This block closes the upper end of a gantry's ram, holds the ball screw's fixed bearing and carries the motor mount. Positions are from the screw's axis, across and towards the frame's cover.

- Frame end: 110 × 50 mm. M5 threads at (±46.5, −18) and (±47, 19); 4 mm pins at (±22, −20.5), 6 mm proud.
- Frame cover: two 3 mm pins at (±14, 21.75), 6 mm proud. Their distance scatters by some tenths.
- Strip guides at ±34: 17.2 mm wide, 44 mm high with their strip, 11 mm proud of the frame. Each may carry 0.6 mm of gate vestige on its minus side, 8 mm from the axis towards the cover.
- Bearing 3201: 32 mm outside, 18 mm over its inner ring, 15.9 mm wide, put in from above. The 16 mm screw passes through the block, and must turn freely with the inner ring. The mount's 40 mm spigot, 2.5 mm high, must clamp it. Mount screws: M4 at (±22, ±13).
- A ring buffer, 36 mm outside, sits on the frame side and passes on up to 5 kN.
- Screw thrust 1,500 N either way. Room 35 mm high. 400 a year.

Bearing and motor mount must share one axis, so their seats are bored from the same side in one set-up. That calls for milling, and I take 6061-T6 plate, 25 mm thick.

From above come the 40 mm recess, 2.5 mm deep, and the 32 mm bearing seat, 15.7 mm deep. The bearing stands 0.2 mm proud, so the spigot presses on it and not on the block. From below a 3 mm recess grips the buffer. Between them 3.8 mm of web remain. Sheared around 32 mm diameter, 5 kN makes 13 MPa.

Two 11 mm deep pockets shut the strip guides in. Two reamed holes set the block on the frame's pins. For the cover's pins there is one close hole and one slot 4 mm long, which takes up the scatter.

The M5 heads are sunk 5 mm. The block is tumbled and powder-coated. The whole frame side, the 40 mm recess, the bearing seat, the M4 threads, the M5 counterbores and the face under the mount are masked first: 0.08 mm of powder would make the bearing seat 0.16 mm too small, and could hold the mount off a narrow bearing. Under the M5 heads it would creep, and the screws would slacken.

The model, in build123d:

```python
"""Z fixed block."""

from types import SimpleNamespace as Sizes
from build123d import *

LEAD_IN = 0.5  # chamfer on seats, spigots and shaft ends
BEARING_NIP = 0.2  # a fixed bearing (0 to 0.12 under its width) stands so far proud of its seat, and is clamped there
DOWEL, DOWEL_LONG = 5, 16  # ISO 2338
PITCH = {3: 0.5, 4: 0.7, 5: 0.8, 6: 1, 8: 1.25}
CLEAR = {3: 3.4, 4: 4.5, 5: 5.5, 6: 6.6, 8: 9}
COUNTERBORE = {3: 6.2, 4: 7.8, 5: 9.5, 6: 11, 8: 14}
BEARINGS = {  # bore, over the inner ring, outside, width
    "608": (8, 12.5, 22, 7), "6001": (12, 17.1, 28, 8), "6004": (20, 27, 42, 12),
    "3201": (12, 18, 32, 15.9), "3202": (15, 21, 35, 15.9)}
GUIDE_15 = Sizes(wide=15, high=16, foot=3, block_wide=34, top=24, block_long=58, bolt=4, bolts=(13, 13), thread=6)
PILOT_HIGH = 2.5
Z = Sizes(name="Z", wide=110, high=50, long=680, at=357, guide=GUIDE_15, rail_y=34, rail_z=10, slot=14, trough=(19, 4),
          wall=2.5, eaves=39.5, ports=((46.5, 7), (47, 44)), pins=(22, 4.5), bolt=5, grip=20, bolt_long=30, fixed_long=25, pilot=40,
          fixed="3201", floating="608", locknut=(22, 4), journal=10, journal_long=38, screw=16, lead=10, nut=(28, 45), bead=6.5,
          carriage=128, blocks=34, deck=42.5, housing=(16.5, 8), wing=2.5, block_screws=(10, 8), retainer=(13, 12.5), way_plug=(5, 4),
          mount_bolts=(22, 13), mount_bolt=4, lube=297, buffer=Sizes(d=36, bore=23, long=12, seat=3),
          retainer_plate=Sizes(thick=3.42, rim=5.3, screws="Countersunk"))  # its screws lie flush, as the buffer lands on them
END_PIN, END_PIN_LONG = 4, 12  # ISO 2338, two between a frame and each end block
COVER = Sizes(thick=2.5, bead_y=14, pin=3, pin_long=12, gap=0.3)
PIN_SLOT = Sizes(long=4, wide=COVER.pin + 0.04, deep=COVER.pin_long / 2 + 0.5, mouth=0.3)  # takes up the scatter of the cover pins' distance
SEAL = Sizes(thick=1, inset=3, play=0.6, shoe=8, radius=6, pocket=11, cheek=1.6, lap=9, wall=2.2, draft=1)  # travelling strips
GUIDE_GATE = Sizes(at=8, relief=0.6)  # a strip guide's gate, and the room for its vestige in the end block
BUFFER_TIGHT = 0.5
UP = (0, 0, 1)
DOWN = (0, 0, -1)
BOTH = (-1, 1)
CUT = Mode.SUBTRACT


def facing(at, out, along=None):
    """A place whose Z points along out, and whose X points along `along`."""
    return Plane(origin=at, x_dir=along, z_dir=out).location


def four(x, y, z=0):
    return [(a * x, b * y, z) for a in BOTH for b in BOTH]


def half_section(outside, inside=None):
    """The face to revolve about Z, from lists of (diameter, z) with z rising."""
    inside = inside or [(0, outside[0][1]), (0, outside[-1][1])]
    return Face(Wire.make_polygon([(d / 2, 0, z) for d, z in dict.fromkeys([*outside, *reversed(inside)])]))


def sink(spots, out, *steps):
    """Stepped holes into the face that looks along out; steps are (diameter, depth)."""
    cutter = Solid.revolve(half_section([(d, -depth) for d, depth in reversed(steps)]), 360, Axis.Z)
    with Locations(*(facing(at, out) for at in spots)):
        add(cutter, mode=CUT)


def drilled(spots, out, d, depth):
    sink(spots, out, (d, 0), (d, depth))


def tapped(spots, out, d, depth):
    """Blind threads, drilled three pitches deeper."""
    core, floor = round(d - PITCH[d], 1), depth + 3 * PITCH[d]
    sink(spots, out, (d, 0), (d, depth), (core, depth), (core, floor), (0, floor + 0.3 * core))


def counterbored(spots, out, d, through, grip):
    sink(spots, out, (COUNTERBORE[d], 0), (COUNTERBORE[d], through - grip), (CLEAR[d], through - grip), (CLEAR[d], through))


def seat(spots, out, d, depth):
    """An H7 bore with a lead-in."""
    sink(spots, out, (d + 2 * LEAD_IN, 0), (d, LEAD_IN), (d, depth))


def doweled(spots, out, d=DOWEL, depth=DOWEL_LONG / 2):
    """Blind reamed holes."""
    sink(spots, out, (d + 0.6, 0), (d, 0.3), (d, depth + 0.5), (d - 0.2, depth + 0.5), (d - 0.2, depth + 1.5), (0, depth + 1.5 + 0.3 * (d - 0.2)))


def ports(m, x):
    return [(x, side * y, z) for y, z in m.ports for side in BOTH]


def cover_pins(m, x):
    return [(x, side * COVER.bead_y, m.high - m.bead / 2) for side in BOTH]


def end_pins(m, x):
    return [(x, side * m.pins[0], m.pins[1]) for side in BOTH]


def end_block(m, long, slot_side):
    """What both end blocks share. Z is the screw's axis and points away from the frame. One cover pin slips into a hole, the other into a slot."""
    pin_hole, pin_slot = [(y, z - m.high / 2, 0) for _, y, z in cover_pins(m, 0)][::slot_side]
    pocket_wide, corner = m.slot + 2 * SEAL.cheek + 0.4, 3.5
    with BuildPart() as p:
        with BuildSketch():
            RectangleRounded(m.wide, m.high, 1)
        extrude(amount=long)
        with BuildSketch():
            with GridLocations(2 * m.rail_y, 0, 2, 1):  # these pockets shut the strip guides in
                RectangleRounded(pocket_wide, m.high - 3.6, corner)
                with Locations((corner - pocket_wide / 2 - GUIDE_GATE.relief, GUIDE_GATE.at)):
                    SlotCenterToCenter(corner, 2 * corner, rotation=90)
        extrude(amount=SEAL.pocket, mode=CUT)
        doweled([(y, z - m.high / 2, 0) for _, y, z in end_pins(m, 0)], DOWN, END_PIN + 0.02, END_PIN_LONG / 2)
        counterbored([(y, z - m.high / 2, long) for _, y, z in ports(m, 0)], UP, m.bolt, long, m.grip)
        doweled([pin_hole], DOWN, COVER.pin + 0.02, COVER.pin_long / 2)
        with BuildSketch():
            with Locations(pin_slot):
                SlotOverall(PIN_SLOT.long, PIN_SLOT.wide)
        extrude(amount=PIN_SLOT.deep, mode=CUT)
        chamfer(p.edges(Select.LAST).group_by(Axis.Z)[0], PIN_SLOT.mouth)
        seat([(0, 0, 0)], DOWN, m.buffer.d - BUFFER_TIGHT, m.buffer.seat)
    return p.part


m = Z

_, inner, outside, wide = BEARINGS[m.fixed]
with BuildPart() as p:
    add(end_block(m, m.fixed_long, slot_side=-1))
    seat([(0, 0, m.fixed_long)], UP, m.pilot, PILOT_HIGH)
    seat([(0, 0, m.fixed_long - PILOT_HIGH)], UP, outside, wide - BEARING_NIP)
    drilled([(0, 0, m.fixed_long)], UP, inner + 3, m.fixed_long)
    tapped(four(*m.mount_bolts, m.fixed_long), UP, m.mount_bolt, 2 * m.mount_bolt + 0.5)

result = p.part
```
